A satellite receiver with a compass, 55 g in all, has to stand clear above the roof of a drone, in rain, on a foot bolted to a 3 mm aluminium plate. Measured up from the floor of the foot's socket, which is 8.1 mm in bore and 20 mm deep, the receiver's own socket of the same bore runs from 176 to its closed end at 184 mm, its centre of mass is near 188 mm, and a 3 mm lead comes down through the middle. The two-bladed rotors turn at up to 60 Hz and their blades pass at 66 Hz in empty hover and 90 Hz loaded, so the first sway should fall between those two, and clear of the 75 to 83 Hz at which they pass once one of the drone's two 25 kg canisters is dropped; 100 a year.

The two sockets settle the outside at 8 mm and the length at 184 mm, which leaves the material and the wall to set the sway.

- A 1.5 mm wall leaves a 5 mm bore for the 3 mm lead and gives 170 mm⁴.
- In steel, with 168 mm free, stiffness is 3 × 193,000 × 170 / 168³ = 20.8 N/mm. With 65 g at the top, that is 90 Hz on a rigid foot.
- The same tube in aluminium would sway at about 57 Hz, within the rotors' range.

The foot and plate give a little, and I estimate 74 Hz as fitted. That has to be tested, because a foot as stiff as rock would put the mast right on the loaded blades' 90 Hz. Nor is 74 Hz clear of the hover with one canister dropped. The other then hangs 208 mm off centre, so the rotors at its end lift about a tenth more than the middle pair and those at the far end a tenth less: their blades pass at about 83 and 75 Hz, the middle pair's at 79 Hz. The mast as drawn sits on the 75 Hz, where only damping limits the shake, so it misses the brief.

No other wall would cure that, as nowhere between 66 and 90 Hz is more than 5 Hz from some rotor's blades. The sway has to leave that band, which the buyer must agree to. The simplest way is the same tube in aluminium, at about 53 Hz on this foot: below the blades in every hover, and above the 45 Hz at which the rotors themselves turn when loaded. Only a hard climb, with the rotors on their way to 60 Hz, would run through it. The test has to include the hover with one canister and that climb, and the mast is not proven until it does.

Grade 316 does not rust and is barely magnetic, which suits a compass. The part is bar-length tube sawn square.

CAD program (build123d, mm):

```python
"""Mast."""

from build123d import *

ARM_Z = 765
PLATE_T = 3
FRAME_GAP = 60
CEILING_Z = ARM_Z + FRAME_GAP / 2
DECK_Z = CEILING_Z + PLATE_T
MAST_D, MAST_WALL, MAST_FOOT_H, MAST_SEAT, GNSS_Z = 8, 1.5, 48, 20, 1002
UP = (0, 0, 1)
BASE = (Align.CENTER, Align.CENTER, Align.MIN)


def rod(at, way, d, length, mode=Mode.ADD):
    with Locations(Plane(at, z_dir=way)):
        Cylinder(d / 2, length, align=BASE, mode=mode)


def hole(at, way, d, depth):
    rod(at, way, d, depth, Mode.SUBTRACT)


MAST_L = GNSS_Z + 8 - (DECK_Z + MAST_FOOT_H - MAST_SEAT)
d = MAST_D
bore = MAST_D - 2 * MAST_WALL
length = MAST_L

with BuildPart() as tube:
    Cylinder(d / 2, length, align=BASE)
    hole((0, 0, 0), UP, bore, length)

result = tube.part
```
